Upper body of a pneumatic ring-fitting gripper. Heights are from the robot face, radii from the axis.

1. Base: joins at height 28.5 mm, 85 mm diameter; three M4 screws at radius 37, two 3 mm dowels at radius 37.5.
2. Six jaws, 60° apart, slide radially from height 73. Feet 12.92 × 9.42 mm, necks 7.5 wide. At least 15 mm of foot stays guided under 9.5 N m.
3. A crank under each jaw, 8 mm wide, on a 4 × 20 mm pin at radius 35.5, height 63.5.
4. Crank hubs: 61 mm diameter; centres rise to 68.9, their 7.6 mm wide arms to 72.9. An M8 × 0.75 stop sleeve on the axis, held in this part, limits their rise.
5. Ring piston: 64 mm bore to height 48.5, 8 bar, M5 supply. A 63.85 mm guide plate above it pushes up at 51.5; its 3 mm dowel at radius 21.6 enters this part.
6. Three 4 mm push rods at radius 28; three 7 mm springs at radius 27.25, whose guides seat at 83.3.
7. Stripper star: underside at 87.7, with ribs 3.4 wide and 3 deep, a 25 mm hub down to 82.7, and three legs 8 wide down to 78.2 on the push rods. Side strips 8.4 wide cover the legs from 59.5 to 83.5, each on an M2.5 screw at radius 39.
8. 200 a year.

Jaws rub on this part and air works inside it, so I use 7075 aluminium, turned and milled from bar and hard anodised. At 200 a year a casting die would not pay, as every working face needs cutting anyway.

The T-slots are 13 × 9.5 mm with an 8.3 mm neck, so the jaw runs on its foot. The lips are 5 mm thick. Each end of a 15 mm foot bears over some 5 mm, so the two forces act 10 mm apart, and 9.5 N m makes them about 950 N each; over 5 mm of both lips, that is 19 MPa in shear.

The chamber's roof is at 69 mm, just above the hubs' centres. Only the arms need more height, and they rise into the crank pockets, which are 8.2 mm wide. This leaves a 4 mm floor between chamber and slots.

Pivot holes enter from the side and end blind. The chamber is 62 mm wide above a 64 mm bore, and the ledge between them holds the guide plate. Grooves 4 mm wide in the top take the star's ribs.

CAD program (CadQuery, mm):

```python
"""Housing."""

import math
import cadquery as cq

BODY_D = 85
HEIGHT = 87.5
SEAM_Z = 28.5
RIM_CHAMFER = 1
SEAM_CHAMFER = 0.4
FRONT = -90
JAW_ANGLES = [FRONT + 60 * k for k in range(6)]  # the first, third and fifth jaws open as one set, the others as a second
LEG_ANGLES = [FRONT - 30 + 120 * k for k in range(3)]
LEAD = 0.3  # chamfer at the mouth of a hole
SLIP = 0.03  # play of a sliding pin in its hole; the body dowels get twice this
DRILL_POINT = 140
PITCH = {2: 0.4, 2.5: 0.45, 3: 0.5, 4: 0.7, 5: 0.8, 6: 1}
STATIC_GLAND = 1.2  # depth of the seat for the O-ring in the joint with the base
SLOT_FLOOR = 73
SLOT_FOOT_W = 13
SLOT_FOOT_H = 9.5
SLOT_NECK_W = 8.3
CENTRE_D = 27  # clears the star's hub
PIVOT_R = 35.5
PIVOT_Z = 63.5
PIVOT_MOUTH_D = 6
PIVOT_MOUTH_END = 18.2  # from the slot's middle
PIVOT_THROAT = (5.1, 3)  # leaves a land where the mouth runs out: diameter, depth
PIVOT_PIN = (4, 20)
PIVOT_LOCK = (5, 5)  # set screw behind the pin
COLLAR = (6, 8)  # on the pivot: diameter, width over both
PIVOT_BORE = PIVOT_PIN[0] + SLIP
CRANK_POCKET = (16.2, 41, 54.5)  # in the housing: from, to, floor
POCKET_W = COLLAR[1] + 0.2
POCKET_CORNER = 3.1


def polar(r, angle):
    return r * math.cos(math.radians(angle)), r * math.sin(math.radians(angle))


STAR_RIB = (3.4, 3, 32.8)  # under each arm: width, height, centre of its round end
RIB_GROOVE_W = 4
ROD_R = 28
NOTCH_W = 8.5
NOTCH_FLOOR = 77.5
STRIP_Z = (59.5, 83.5)
STRIP_BACK = 35.8
STRIP_SCREW = (2.5, 20)
STRIP_SCREW_R = 39
STRIP_GRIP = 16.2  # under the screw's head
VENT_D = 3
VENT_Z = 54
LABEL = (10, 29, 0.25)
LABEL_Z = 46
LABEL_FLOOR = 41.9
LABEL_PLAY = 0.2
PORT_SPREAD = 20
PORT_1 = (FRONT + PORT_SPREAD, 49)  # angle, height
PORT_THREAD = (5, 4.5)  # M5 air port: size, depth
SPOTFACE_D = 11.5
SPOTFACE_R = 41.5
FEED_R = 36  # upright gallery of port 1
FEED_END = PORT_1[1] - 4
FEED_ORIFICE = (1, 3)  # from the gallery's end into port 1, so that the stripper cannot slam: diameter, depth
FEED_CUTTER = (16, 2)  # its keyseat into the ring cylinder: diameter, width
FEED_PLUG = (2.5, 3)
BORE_Z = 64
MOUTH = (65, 35)  # of the housing: diameter, height of its end
JOINT_SEAL_D = 68
STRIPPER_SPRINGS = [polar(27.25, a + 60) for a in LEG_ANGLES]
SPRING_WELL = (7.3, 83.3)  # for each of them in the housing: diameter, height of its end
PUSH_ROD_D = 4
FUNNEL = 0.8  # countersink where a push rod or the plate's dowel enters the chamber's roof
CHAMBER_D = 62
CHAMBER_TOP = 69
GUIDE_R = 21.6
GUIDE_PIN_GRIP = 5
PLATE_TOP = 51.5
PLATE_DOWEL = (3, 26)  # pressed into the plate, it clocks it in the chamber's roof
PLATE_DOWEL_AT = polar(GUIDE_R, LEG_ANGLES[1])
STOP_THREAD = (8, 0.75)  # size, pitch
BODY_SCREW = (4, 35)  # bites while a hand still holds the base against the stripper springs
BODY_SCREWS = [polar(37, a) for a in JAW_ANGLES[::2]]
BODY_SCREW_HOLE = (4.5, 7.5, 6)  # clearance, counterbore, its depth
BODY_DOWEL = (3, 10)
BODY_DOWELS = [polar(37.5, a) for a in (60, 240)]
BODY_R = BODY_D / 2
ON_FLOOR = (True, True, False)


def tapped(d, depth):
    return [(d, depth), (d - PITCH[d], depth + 2 * PITCH[d])]


def reamed(d, depth):
    return [(d, depth), (round(d - 0.2, 1), depth + 0.8)]


def point_length(d):
    return d / 2 / math.tan(math.radians(DRILL_POINT / 2))


BODY_THREAD = tapped(BODY_SCREW[0], BODY_SCREW[1] + BODY_SCREW_HOLE[2] - SEAM_Z + 1.5)
STRIP_THREAD = tapped(STRIP_SCREW[0], STRIP_SCREW[1] - STRIP_GRIP + 0.8)
PORT_HOLE = tapped(*PORT_THREAD)
FEED_HOLE = [(FEED_PLUG[0], FEED_PLUG[1] + 1), (FEED_PLUG[0] - PITCH[FEED_PLUG[0]], FEED_END - SEAM_Z)]
VENT_HOLE = [(VENT_D, BODY_R - CHAMBER_D / 2 + 1)]
PIVOT_HOLE = [PIVOT_THROAT, *tapped(PIVOT_LOCK[0], PIVOT_MOUTH_END - PIVOT_PIN[1] / 2 + 1.3), *reamed(PIVOT_BORE, PIVOT_MOUTH_END + PIVOT_PIN[1] / 2 + 0.2)]
BODY_DOWEL_HOLE = reamed(BODY_DOWEL[0] + 2 * SLIP, BODY_DOWEL[1] / 2 + 0.5)
GUIDE_PIN_Z = PLATE_TOP - GUIDE_PIN_GRIP
PLATE_DOWEL_HOLE = [(PLATE_DOWEL[0] + 0.1, GUIDE_PIN_Z + PLATE_DOWEL[1] - CHAMBER_TOP + 1)]


def broken(*corners):
    """A turned contour through (r, z); a third size chamfers that corner, or ramps it by (across, along)."""
    points = []
    for before, (r, z, *size), after in zip((None, *corners), corners, (*corners[1:], None)):
        if not size:
            points.append((r, z))
            continue
        across, along = size[0] if isinstance(size[0], tuple) else size * 2
        for other in (before, after):
            radial = abs(other[1] - z) < 1e-6
            points.append((r + math.copysign(across, other[0] - r), z) if radial else (r, z + math.copysign(along, other[1] - z)))
    return points


def turned(points):
    """A half section about z, revolved."""
    return cq.Workplane("XZ").polyline(points).close().revolve(360, (0, 0, 0), (0, 1, 0))


def drill(steps, lead=LEAD):
    """What a stepped hole takes out, from z = 0 down."""
    points, top = [(0, 0), (steps[0][0] / 2 + lead, 0)], lead
    for d, depth in steps:
        points += [(d / 2, top), (d / 2, depth)] if top else [(d / 2, depth)]
        top = depth
    return turned([(r, -z) for r, z in [*points, (0, top + point_length(steps[-1][0]))]])


def placed(tool, *places):
    """A copy of the tool at each place."""
    return cq.Workplane("XY").newObject([tool.val().moved(place) for place in places])


def about_z(angle):
    return cq.Location((0, 0, 0), (0, 0, 1), angle)


def under(z, at=(0, 0)):
    """The place of a hole that enters a face from below."""
    return cq.Location((*at, z), (1, 0, 0), 180)


def radial(angle, r, z):
    """A place on the body's side: z points outward and y up."""
    return about_z(angle) * cq.Location(cq.Plane.named("YZ", (r, 0, z)))


def tangential(angle, side):
    """A place on a crank's pivot, that far beside its slot: z points out of the hole."""
    return about_z(angle) * cq.Location((PIVOT_R, side, PIVOT_Z), (1, 0, 0), -90)


JOINT_SEAL_Z = SEAM_Z + STATIC_GLAND
HOUSING_OUTSIDE = broken((JOINT_SEAL_D / 2, SEAM_Z), (BODY_R, SEAM_Z, SEAM_CHAMFER), (BODY_R, HEIGHT, RIM_CHAMFER), (0, HEIGHT))
HOUSING_INSIDE = broken((JOINT_SEAL_D / 2, SEAM_Z), (JOINT_SEAL_D / 2, JOINT_SEAL_Z), (MOUTH[0] / 2, JOINT_SEAL_Z), (MOUTH[0] / 2, MOUTH[1]), (BORE_Z / 2, MOUTH[1] + 1.4),
                        (BORE_Z / 2, PLATE_TOP), (CHAMBER_D / 2, PLATE_TOP), (CHAMBER_D / 2, CHAMBER_TOP), (0, CHAMBER_TOP))


def crank_pocket():
    start, end, floor = CRANK_POCKET
    return (
        cq.Workplane("XY", origin=((start + end) / 2, 0, floor))
        .box(end - start, POCKET_W, SLOT_FLOOR - floor, centered=ON_FLOOR)
        .edges("|Z")
        .fillet(POCKET_CORNER)
    )


housing = turned([*HOUSING_OUTSIDE[1:], *HOUSING_INSIDE[::-1]])

# The chamber's roof: thread for the stop sleeve, hole for the plate's dowel, wells for the stripper springs
spring_wells = (
    cq.Workplane("XY", origin=(0, 0, CHAMBER_TOP))
    .pushPoints(STRIPPER_SPRINGS)
    .circle(SPRING_WELL[0] / 2)
    .extrude(SPRING_WELL[1] - CHAMBER_TOP)
)
housing = (
    housing
    .cut(placed(drill([(STOP_THREAD[0], SLOT_FLOOR - CHAMBER_TOP + 1)]), under(CHAMBER_TOP)))
    .cut(placed(drill(PLATE_DOWEL_HOLE, FUNNEL), under(CHAMBER_TOP, PLATE_DOWEL_AT)))
    .cut(spring_wells)
)

# T-slots
slot_plane = cq.Workplane("XY", origin=(0, 0, SLOT_FLOOR))
slot_foot = slot_plane.box(BODY_D, SLOT_FOOT_W, SLOT_FOOT_H, centered=ON_FLOOR)
slot_neck = slot_plane.box(BODY_D, SLOT_NECK_W, HEIGHT - SLOT_FLOOR, centered=ON_FLOOR)
slot_turns = [about_z(a) for a in JAW_ANGLES[:3]]
housing = (
    housing
    .cut(placed(slot_foot, *slot_turns))
    .cut(placed(slot_neck, *slot_turns))
    .cut(slot_plane.circle(CENTRE_D / 2).extrude(HEIGHT - SLOT_FLOOR))
)

# Crank pockets, and a pivot hole on the right of each slot
pivots = [tangential(a, PIVOT_MOUTH_END) for a in JAW_ANGLES]
pivot_mouth = cq.Workplane("XY").circle(PIVOT_MOUTH_D / 2).extrude(BODY_R / 2)
housing = (
    housing
    .cut(placed(crank_pocket(), *[about_z(a) for a in JAW_ANGLES]))
    .cut(placed(pivot_mouth, *pivots))
    .cut(placed(drill(PIVOT_HOLE, 0), *pivots))
)

# Grooves for the star's ribs, and notches for its legs and the side strips
rib_groove = (
    cq.Workplane("XY", origin=(0, 0, HEIGHT))
    .slot2D(2 * STAR_RIB[2] + RIB_GROOVE_W, RIB_GROOVE_W)
    .extrude(-STAR_RIB[1])
)
leg_notch = (
    cq.Workplane("XY", origin=(BODY_R, 0, NOTCH_FLOOR))
    .slot2D(2 * (BODY_R - ROD_R) + NOTCH_W, NOTCH_W)
    .extrude(HEIGHT - NOTCH_FLOOR)
)
strip_notch = (
    cq.Workplane("XY", origin=(BODY_R, 0, STRIP_Z[0]))
    .box(2 * (BODY_R - STRIP_BACK), NOTCH_W, NOTCH_FLOOR - STRIP_Z[0], centered=ON_FLOOR)
    .edges("|Z")
    .fillet(POCKET_CORNER)
)
leg_turns = [about_z(a) for a in LEG_ANGLES]
rods = [polar(ROD_R, a) for a in LEG_ANGLES]
strip_screws = [polar(STRIP_SCREW_R, a) for a in LEG_ANGLES]
housing = (
    housing
    .cut(placed(rib_groove, *[about_z(a) for a in (0, 60, 120)]))
    .cut(placed(leg_notch, *leg_turns))
    .cut(placed(strip_notch, *leg_turns))
    .cut(placed(drill([(PUSH_ROD_D, NOTCH_FLOOR - CHAMBER_TOP + 1)]), *[cq.Location((*at, NOTCH_FLOOR)) for at in rods]))
    .cut(placed(drill([(PUSH_ROD_D, 2 * FUNNEL)], FUNNEL), *[under(CHAMBER_TOP, at) for at in rods]))
    .cut(placed(drill(STRIP_THREAD, 0), *[cq.Location((*at, STRIP_Z[0])) for at in strip_screws]))
)

# Vent, label recess and port 1
label_recess = cq.Workplane("XY").slot2D(LABEL[1] + LABEL_PLAY, LABEL[0] + LABEL_PLAY, 90).extrude(1)
port = radial(PORT_1[0], SPOTFACE_R, PORT_1[1])
spotface = cq.Workplane("XY").circle(SPOTFACE_D / 2).extrude(2)
feed = polar(FEED_R, PORT_1[0])
feed_keyseat = (
    cq.Workplane("XY", origin=(*polar(FEED_R - FEED_CUTTER[0] / 2, PORT_1[0]), MOUTH[1]))
    .circle(FEED_CUTTER[0] / 2)
    .extrude(-FEED_CUTTER[1])
)
housing = (
    housing
    .cut(placed(drill(VENT_HOLE, 0), radial(LEG_ANGLES[0], BODY_R, VENT_Z)))
    .cut(placed(label_recess, radial(FRONT, LABEL_FLOOR, LABEL_Z)))
    .cut(placed(spotface, port))
    .cut(placed(drill(PORT_HOLE), port))
    .cut(placed(drill(FEED_HOLE, 0), under(SEAM_Z, feed)))
    .cut(placed(drill([FEED_ORIFICE], 0), under(FEED_END, feed)))
    .cut(feed_keyseat)
)

# Joint face
housing = (
    housing
    .cut(placed(drill(BODY_THREAD), *[under(SEAM_Z, at) for at in BODY_SCREWS]))
    .cut(placed(drill(BODY_DOWEL_HOLE), *[under(SEAM_Z, at) for at in BODY_DOWELS]))
)

result = housing
```
